- A drone's arm is a tube set deep in a socket in the frame. The socket takes the bending. The tube must also be gripped, from above and from below, so that it can't slide out; this is the piece for one side.
- Datum: the tube's axis at the frame's outer face.
- Tube: 50.5 mm, ground, for the first 12 mm outside that face.
- Frame: M5 threads at 26 mm to each side and 26 mm above and below the axis, square to the face.
- Pull along the tube: 75 N, from a tilted rotor at full thrust, with constant vibration.
- Rain and crop chemicals.
- 64,000 pieces a year, both sides of four arms counted.

Friction on the ground tube is enough for a 75 N pull, and it adds no hole to the most heavily bent part of the arm. So two halves are pinched round the tube and screwed to the frame.

One shape serves both sides. Each half has an ear with a plain 5.5 mm hole at one end and an ear tapped M5 at the other; turned over, plain meets tapped. That makes one forging die and one drill jig for all 64,000. The halves stop 0.6 mm short of the axis, so a gap of 1.2 mm remains for the pinch.

The piece is 10 mm thick, inside the 12 mm of ground tube, and about 6 mm thick at its thinnest over the tube. Forged 6061-T6 takes the ears' bending without the pores of a casting, if the pinch screws are tightened to 1 Nm and no more. That gives about 1 kN each. The ears pass their bending on to the wall over the tube, 10 mm by 6 mm at its thinnest, whose middle runs 11 mm nearer the axis than the screw: about 200 MPa, pull included, if the tube presses evenly, where the alloy yields at 275 MPa. The usual 5.5 Nm for an M5 would bend it for good. At 1 Nm the halves still hold the tube with about 0.6 kN, at a friction of 0.15. Screws tightened so lightly must be set with thread locker against the vibration. The seat is milled to 50.5 mm after forging, and two 5.5 mm holes take the frame's screws.

The plain ear has a flat for the pinch screw's head, milled after forging. The forged face keeps its draft and falls 3° to both sides of a ridge, 0.2 mm at the head's edge; on that the screw would settle and lose its pull under vibration. The flat is 0.5 mm deep, so that it cleans up even where the forging lies a little low. It starts 4.5 mm inside the screw's axis, which clears the 8.5 mm head, and runs out over the ear's end.

The model, in FreeCAD:

```python
"""Half flange. Two of these clamp the arm's tube and bolt it to the frame. Drawn as the upper one: z = 0 is the frame's face, z runs out along the tube, y points up."""

import math
import FreeCAD as App
import Part
from FreeCAD import Vector

AFT = Vector(0, -1, 0)
DOWN = Vector(0, 0, -1)
SIDES = (1, -1)

FORGE_DRAFT = 3
ROOT_D = 50.5
FLANGE_THICK, FLANGE_BOLTS, FLANGE_EAR_X, FLANGE_EAR = 10, 26, 39.5, 10
PINCH_FLAT = 0.5  # milled off the plain ear's drafted face, under the pinch screw's head


def outline(points, z, inset=0):
    """A closed wire at height z through counterclockwise corners (x, y, radius), moved inwards by inset."""
    spots, ends, edges = [Vector(x, y, z) for x, y, radius in points], [], []
    for k, (x, y, radius) in enumerate(points):
        here = spots[k]
        back = (spots[k - 1] - here).normalize()
        on = (spots[(k + 1) % len(spots)] - here).normalize()
        half = back.getAngle(on) / 2
        reach = radius / math.tan(half)
        middle = (back + on).normalize()
        centre = here + middle * (radius / math.sin(half))
        # outer corners get tighter with the inset, inner corners get wider
        convex = on.cross(back).z > 0
        scale = (radius - inset if convex else radius + inset) / radius
        start = centre + (here + back * reach - centre) * scale
        crown = centre - middle * (radius * scale)
        end = centre + (here + on * reach - centre) * scale
        ends.append((start, crown, end))
    for k, (start, crown, end) in enumerate(ends):
        edges.append(Part.LineSegment(ends[k - 1][2], start).toShape())
        edges.append(Part.Arc(start, crown, end).toShape())
    return Part.Wire(edges)


def mirrored(*half):
    """The corners of the right half, followed by those of the left."""
    return [*half, *[(-p[0], *p[1:]) for p in half[::-1] if p[0]]]


def half_flange_forging():
    """The outline at its parting plane, drafted to both sides."""
    edge = mirrored((45, 0.6, 1), (45, FLANGE_EAR, 2), (30, FLANGE_EAR, 2), (29, 17, 3), (36.5, 27, 6), (27, 36.5, 6), (16, 28, 4), (0, 33, 20))
    inset = FLANGE_THICK / 2 * math.tan(math.radians(FORGE_DRAFT))
    sections = [outline(edge, 0, inset), outline(edge, FLANGE_THICK / 2), outline(edge, FLANGE_THICK, inset)]
    return Part.makeLoft(sections, True, True)


flange = half_flange_forging()
flange = flange.cut(Part.makeCylinder(ROOT_D / 2, FLANGE_THICK + 2, Vector(0, 0, -1)))

start, face = FLANGE_EAR_X - 4.5, FLANGE_EAR - PINCH_FLAT
flange = flange.cut(Part.makeBox(50 - start, 3, FLANGE_THICK + 2, Vector(start, face, -1)))  # the flat runs out over the ear's end

# bolt holes to the frame
for s in SIDES:
    flange = flange.cut(Part.makeCylinder(5.5 / 2, FLANGE_THICK + 2, Vector(s * FLANGE_BOLTS, FLANGE_BOLTS, FLANGE_THICK + 1), DOWN))

# pinch screws: plain hole in the right ear, M5 thread in the left one
flange = flange.cut(Part.makeCylinder(5.5 / 2, 12, Vector(FLANGE_EAR_X, face + 1, FLANGE_THICK / 2), AFT))
flange = flange.cut(Part.makeCylinder(5 / 2, 13, Vector(-FLANGE_EAR_X, FLANGE_EAR + 1, FLANGE_THICK / 2), AFT))

result = flange
Part.show(result)
```
